The fixed half of a drone's arm hinge, 1200 a year and one part for all four corners, two of them upside down, carries 146 N m of arm bending and 1.5 kN of latch pull in rain and dust. From the centre of the joint face, with x outward along the arm, the frame's flat lies at x = -16 with four M5 threads and two 4 mm pins on a 27 mm radius, the pins above and below and the threads at 45 degrees to them; the arm's knuckle, 40 mm high over its bushes and 10.5 mm in radius, turns on a 10 mm pin at y = 45; and a 29 mm high latch lever turns on an 8 mm pin at x = 8, y = -44, its heel resting on the joint face. The arm folds by 130 degrees and must stop on its flat side, 29 mm from its axis; M8 index plungers lock the lever at x = 22.5, y = -44 and the folded arm at x = -4, y = 63, two 4 mm dowels at x = -2.2, y = -38.3 stop the open lever, and the arm's leads pass through the middle, in line with a 40 mm bore in both neighbours.

Both pins need ears in line on one solid plate, so the base is milled from 6061 and each pair of ears is reamed in one pass.

The plate fills the 16 mm between joint face and frame. Its four screw heads are sunk 6 mm, below the face on which the arm closes. The hinge ears leave 40.2 mm for the 40 mm knuckle and are 10.9 mm thick. The lever's ears leave 29.4 mm and are 7.3 mm thick: 1.5 kN on two 8 mm bores is 13 MPa.

Two horns reach out beside the knuckle, with faces at the angle where the socket's flat side lands after 130 degrees. The arm thus stops on broad faces and not on its plunger.

Plunger threads and dowel holes are cut in both the upper and the lower ears, so one part serves either way up. The 40 mm bore has a 1.4 mm chamfer where the leads flex.

The part in CadQuery (millimetres):

```python
"""Hinge base."""

import math
import cadquery as cq

CLEAR = {3: 3.4, 4: 4.5, 5: 5.5, 6: 6.6, 8: 9}
DOWEL_D = 4


def sin(degrees):
    return math.sin(math.radians(degrees))


def cos(degrees):
    return math.cos(math.radians(degrees))


FOLD = 130
BASE_T, BASE_W, BASE_H, BASE_BOLT_R, HARNESS_BORE, HARNESS_FLARE = 16, 68, 62, 27, 40, 1.4
PIN_Y, PIN_D, EAR_R, EAR_GAP = 45, 10, 11, 40.2
SOCKET_W = 58
LEVER_PIN = (8, -44)
LEVER_PIN_D = 8
LEVER_EAR_R = 10
LEVER_EAR_H = 44
LEVER_H = 29
CATCH_AT = (22.5, -44)
STOW_PIN_AT = (-4, 63)
HORN_H = 53
HORN_L = 22
LEVER_STOP = (-2.2, -38.3)

BASE_SEAT, FORK_FLOOR, WEB_X = -6, -11, -12
WEB_END, EAR_END, PIN_OFFSET = 35, CATCH_AT[0] + 7.5, PIN_Y - SOCKET_W / 2
HORN_FACE = [(PIN_OFFSET * sin(FOLD) + along * cos(FOLD), PIN_Y - PIN_OFFSET * cos(FOLD) + along * sin(FOLD)) for along in (2, HORN_L)]

edge, outer = BASE_W / 2, LEVER_PIN[1] - LEVER_EAR_R

base = (
    cq.Workplane("YZ")
    .rect(BASE_W, BASE_H)
    .extrude(-BASE_T)
    .faces(">X").workplane()
    .hole(HARNESS_BORE)
    .faces(">X").edges("%CIRCLE").chamfer(HARNESS_FLARE)
    .faces(">X").workplane(origin=(0, 0, 0))
    .polarArray(BASE_BOLT_R, 45, 360, 4)
    .cboreHole(CLEAR[5], 9.5, -BASE_SEAT)
    .polarArray(BASE_BOLT_R, 90, 360, 2)
    .hole(DOWEL_D)
)

ears = (
    cq.Workplane("XY")
    .polyline([(-BASE_T, edge), (EAR_R, edge), (EAR_R, PIN_Y + EAR_R), (-BASE_T, PIN_Y + EAR_R)])
    .close()
    .extrude(BASE_H / 2, both=True)
    .edges("|Z and >X and >Y").fillet(EAR_R)
    .edges("|Z and <X and >Y").fillet(12)
)

horn = (
    cq.Workplane("XY")
    .polyline([(-BASE_T, edge), (EAR_R, edge), (EAR_R, PIN_Y + EAR_R), *HORN_FACE, (-BASE_T, HORN_FACE[1][1])])
    .close()
    .extrude(HORN_H / 2, both=True)
    .edges("|Z and <X and >Y").fillet(12)
)

lever_ears = (
    cq.Workplane("XY")
    .polyline([(-BASE_T, -edge), (-BASE_T, outer), (EAR_END, outer), (EAR_END, -edge)])
    .close()
    .extrude(LEVER_EAR_H / 2, both=True)
    .edges("|Z and <Y").fillet(LEVER_EAR_R)
)

socket = (
    cq.Workplane("YZ", origin=(WEB_X, 0, 0))
    .center((25 + 90) / 2, 0)
    .rect(90 - 25, EAR_GAP)
    .extrude(20 - WEB_X)
    .edges("|X").fillet(5.5)
)

web_window = (
    cq.Workplane("YZ", origin=(-BASE_T, 0, 0))
    .center((WEB_END + 90) / 2, 0)
    .rect(90 - WEB_END, EAR_GAP)
    .extrude(WEB_X + BASE_T)
    .edges("|X").fillet(5.5)
)

fork = (
    cq.Workplane("XZ", origin=(0, -edge, 0))
    .center((FORK_FLOOR + 40) / 2, 0)
    .rect(40 - FORK_FLOOR, LEVER_H + 0.4)
    .extrude(70 - edge)
    .edges("|Y").fillet(5.5)
)

result = (
    base.union(ears)
    .union(horn)
    .union(lever_ears)
    .cut(socket)
    .cut(web_window)
    .cut(fork)
    .copyWorkplane(cq.Workplane("XY", origin=(0, 0, BASE_H / 2)))
    .pushPoints([(0, PIN_Y)]).hole(PIN_D)
    .pushPoints([LEVER_PIN]).hole(LEVER_PIN_D)
    .pushPoints([LEVER_STOP]).hole(DOWEL_D)
    .pushPoints([CATCH_AT, STOW_PIN_AT]).hole(8)
)
```
